The customer's cable ends in a NEMA two-hole lug, with 14.3 mm holes 44.45 mm apart, one above the other, and needs a terminal inside a 2400 V outdoor cabinet; 300 are needed a year. The terminal stands on two insulators with M8 threads, 86 mm apart; from the point midway between them, at the level of their tops, the cable rises along a line 124 mm to one side, through a floor 203 mm below, and wants at least 280 mm between that floor and the lower lug hole. Up to two internal leads with M5 ring lugs join it between the insulators, the current is 1 A, and the end wall, 224 mm to the same side, must keep 90 mm of air.

The lug decides the size, not the current. A bar of 40 x 5 mm gives the two-hole lug a flat seat, at 0.005 A/mm². Copper with a tin coat suits the customer's lug and damp air. It is laser cut, bent once, tumbled and tinned.

The bar lies on both insulators, in 10 mm holes, so tightening the lug can't turn it. It then bends upward, with its outer face 112 mm from the middle; that leaves 12 mm to the cable's line for the lug. The end wall is 112 mm further on, so lug and bolt heads have 22 mm before they use up the air gap.

The upright is 180 mm high. Its lower hole is at 119.5 mm, or 322 mm above the floor. Two 5.5 mm holes between the insulators, 22 mm apart, take the internal leads side by side. The corners at both ends are rounded to 6 mm.

The part in FreeCAD (millimetres):

```python
"""Terminal bar. Stands on two standoffs, so that it can't turn; the pad is high enough for a 5 kV termination under it."""

import math

import FreeCAD as App
import Part
from FreeCAD import Vector

M5_HOLE = 5.5
M8_WIDE = 10
# every bend has an inside radius of one thickness
BAR_W, BAR_T, BAR_POSTS, BAR_TAIL, BAR_REACH, BAR_H, BAR_LUG = 40, 5, 86, 57, 112, 180, 11
PAD_HOLE, PAD_PITCH, PAD_EDGE = 14.3, 44.45, 16  # NEMA two-hole pad


def point(x, z):
    return Vector(x, -BAR_W / 2, z)


def bend(radius):
    """A quarter turn from the base up into the flange."""
    x, z = BAR_REACH - 2 * BAR_T, 2 * BAR_T
    d = radius * math.sqrt(0.5)
    return Part.Arc(point(x, z - radius), point(x + d, z - d), point(x + radius, z)).toShape()


profile = Part.Wire([
    Part.makeLine(point(-BAR_TAIL, 0), point(BAR_REACH - 2 * BAR_T, 0)),
    bend(2 * BAR_T),
    Part.makeLine(point(BAR_REACH, 2 * BAR_T), point(BAR_REACH, BAR_H)),
    Part.makeLine(point(BAR_REACH, BAR_H), point(BAR_REACH - BAR_T, BAR_H)),
    Part.makeLine(point(BAR_REACH - BAR_T, BAR_H), point(BAR_REACH - BAR_T, 2 * BAR_T)),
    bend(BAR_T),
    Part.makeLine(point(BAR_REACH - 2 * BAR_T, BAR_T), point(-BAR_TAIL, BAR_T)),
    Part.makeLine(point(-BAR_TAIL, BAR_T), point(-BAR_TAIL, 0)),
])
bar = Part.Face(profile).extrude(Vector(0, BAR_W, 0))

# corners of the tail and of the pad
corners = [
    e for e in bar.Edges
    if abs(e.Length - BAR_T) < 0.01
    and (e.CenterOfMass.x < -BAR_TAIL + 0.01 or e.CenterOfMass.z > BAR_H - 0.01)
]
bar = bar.makeFillet(6, corners)

holes = []
for side in (-1, 1):
    holes.append(Part.makeCylinder(M8_WIDE / 2, BAR_T + 2, Vector(side * BAR_POSTS / 2, 0, -1)))
    holes.append(Part.makeCylinder(M5_HOLE / 2, BAR_T + 2, Vector(0, side * BAR_LUG, -1)))
for z in (BAR_H - PAD_EDGE, BAR_H - PAD_EDGE - PAD_PITCH):
    holes.append(Part.makeCylinder(PAD_HOLE / 2, BAR_T + 2, Vector(BAR_REACH - BAR_T - 1, 0, z), Vector(1, 0, 0)))

result = bar.cut(holes)
Part.show(result)
```
